This plate closes the top of a spray drone's frame and carries its avionics. Datum: machine centre, seen from the front, x right, y aft, mm. Under it four 28.6 square arm tubes lie on the diagonals, with M4 screws at radii 100 and 136; each presses up to 1 kN into it, along the diagonal. A 96 x 92 battery lifts through at (0, 120), corners cut 10, rear left 20. Its 30 x 14 socket floats 0.6 at (0, 56). Holes: filler grommet 70 at (0, -4); cable grommets 20 at (±42, -106); tank-screw access 12 at (±62, -112), (±72, 20); M4 posts (±62, 162); M3 avionics (±17, -131/-81), (±30, -128/-84); M3 canopy brackets about (±36/±45, -69). Wall tabs 12 x 1.52: (±88, ±39.6), (±29.4, 69), (±34.2, -137). Outdoors, wet; 400 a year.

Everything here is a hole or an edge in one plane, so I laser-cut it from 1.52 mm 6061-T6 sheet and anodise it against the wet. No tool is needed.

The outline follows the loads. Over each arm tube the plate runs out to radius 143.5, past the outer screw, and is at least 29.7 mm wide there. Across that screw's 4.5 mm hole, 1 kN on 25.2 x 1.52 mm is 26 MPa, far below the 275 MPa yield. Between the arms the edge draws in to x = ±94, which leaves 5 mm outside the side walls' slots.

The battery well has 0.4 mm of play all round and keeps the deeper corner, so the pack enters one way only. Rails 20.6 mm wide pass on each side of it, and a bar of 9.6 mm closes the tail, so the well is a closed frame. Wall slots have 0.2 mm of play on each side. Outside corners are rounded to 5 mm. The plate measures 220 x 317 mm.

The model, in CadQuery:

```python
"""Top plate."""

import math
import cadquery as cq

SHEET = 1.52  # the plate's thickness
M3_CLEAR = 3.4
M4_CLEAR = 4.5
ARM_ANGLES = (225, 315, 45, 135)  # front left, front right, rear right, rear left
FRAME_BOLTS = (100, 136)
CANOPY_WALL, CANOPY_DRAFT = 1.5, 4
CANOPY_SEAT = (41, -53.7, 87)  # right rear canopy screw: x, y and the direction of its axis
CANOPY_GROMMET = 1.5
BRACKET_UP = 17
BRACKET_BOLTS = (13.5, 4.5)
FILLER_Y = -4
FILLER_D = 64
TANK_NUTS = [(s * x, y) for x, y in ((62, -112), (72, 20)) for s in (1, -1)]
PLATE_BODY = [(62, -141), (112, -91), (94, -73), (94, 73), (112, 91), (91, 112)]  # right half of the edge, from the nose back to the rear arms
TAIL_W = 138
DECK_TAIL_Y = 176
TAIL_POSTS = [(s * 62, 162) for s in (1, -1)]
WALL_X, WALL_L, REAR_WALL_Y, REAR_WALL_L, WALL_TAB, WALL_TAB_AT, SLOT_PLAY = 88, 132, 69, 98, 12, 0.3, 0.2
FRONT_WALL_Y = -137
FRONT_WALL_L = 114
DECK_FILLER = FILLER_D + 6
BATTERY_Y = 120
BATTERY_W = 96
BATTERY_L = 92
BATTERY_CUT = 10
BATTERY_KEY = 20
BATTERY_PLAY = 0.4
SOCKET_Y = 56
SOCKET_BODY = (30, 14)
SOCKET_FLOAT = 0.6
BOARD_Y = -107
SUPPLY_PLUG_AT = (-42, 1)
PILOT_Y = -106
DAMPERS = [(x, y) for x in (-17, 17) for y in (-25, 25)]
MAST_POSTS = [(x, y) for x in (-30, 30) for y in (-22, 22)]
HARNESS_HOLES, HARNESS_HOLE = [(s * -SUPPLY_PLUG_AT[0], BOARD_Y + SUPPLY_PLUG_AT[1]) for s in (-1, 1)], 20
TANK_ACCESS = 12


def tan(degrees):
    return math.tan(math.radians(degrees))


def polar(r, degrees):
    return r * math.cos(math.radians(degrees)), r * math.sin(math.radians(degrees))


def mirrored(half):
    return [*half, *[(-x, y) for x, y in reversed(half)]]


BRACKET_GAP = CANOPY_WALL + CANOPY_GROMMET  # from the canopy's outside to the bracket's face


def bracket_bolts():
    """The bolts of the two rear canopy brackets."""
    x, y, turn = CANOPY_SEAT
    back = polar(BRACKET_GAP, 180 + CANOPY_DRAFT)
    along = back[0] - tan(CANOPY_DRAFT) * back[1] + tan(CANOPY_DRAFT) * BRACKET_UP - BRACKET_BOLTS[0]
    bolts = []
    for side in (BRACKET_BOLTS[1], -BRACKET_BOLTS[1]):
        a, b = polar(along, turn), polar(side, turn + 90)
        bolts += [(s * (x + a[0] + b[0]), y + a[1] + b[1]) for s in (1, -1)]
    return bolts


def battery_plan(play=0):
    """One corner is cut deeper, so that the pack goes in one way only."""
    x, y = BATTERY_W / 2 + play, BATTERY_L / 2 + play
    cut, key = BATTERY_CUT + 0.6 * play, BATTERY_KEY + 0.6 * play
    return [(x - cut, -y), (x, -y + cut), (x, y - cut), (x - cut, y),
            (-x + key, y), (-x, y - key), (-x, -y + cut), (-x + cut, -y)]


def frame_bolts():
    return [polar(r, a) for a in ARM_ANGLES for r in FRAME_BOLTS]


def moved(points, dx, dy):
    return [(x + dx, y + dy) for x, y in points]


edge = [*PLATE_BODY, (TAIL_W / 2, 112), (TAIL_W / 2, DECK_TAIL_Y)]
plate = cq.Workplane("XY").polyline(mirrored(edge)).close().extrude(SHEET).edges("|Z").fillet(5)

# battery well
well = (
    cq.Workplane("XY")
    .polyline(moved(battery_plan(BATTERY_PLAY), 0, BATTERY_Y))
    .close()
    .extrude(SHEET)
)

# socket
socket = (
    cq.Workplane("XY", origin=(0, SOCKET_Y, 0))
    .rect(*[size + 2 * SOCKET_FLOAT for size in SOCKET_BODY])
    .extrude(SHEET)
    .edges("|Z")
    .fillet(1)
)
plate = plate.cut(well).cut(socket)

# slots for the walls
side_slots = [(s * WALL_X, t * WALL_TAB_AT * WALL_L) for s in (1, -1) for t in (1, -1)]
end_slots = [(t * WALL_TAB_AT * length, y) for length, y in ((REAR_WALL_L, REAR_WALL_Y), (FRONT_WALL_L, FRONT_WALL_Y)) for t in (1, -1)]
slot_w, slot_l = SHEET + 2 * SLOT_PLAY, WALL_TAB + 2 * SLOT_PLAY
plate = plate.cut(cq.Workplane("XY").pushPoints(side_slots).rect(slot_w, slot_l).extrude(SHEET))
plate = plate.cut(cq.Workplane("XY").pushPoints(end_slots).rect(slot_l, slot_w).extrude(SHEET))

# round holes
for d, places in (
    (DECK_FILLER, [(0, FILLER_Y)]),
    (M4_CLEAR, frame_bolts() + TAIL_POSTS),
    (M3_CLEAR, moved(DAMPERS + MAST_POSTS, 0, PILOT_Y) + bracket_bolts()),
    (HARNESS_HOLE, HARNESS_HOLES),
    (TANK_ACCESS, TANK_NUTS),
):
    plate = plate.cut(cq.Workplane("XY").pushPoints(places).circle(d / 2).extrude(SHEET))

result = plate
```
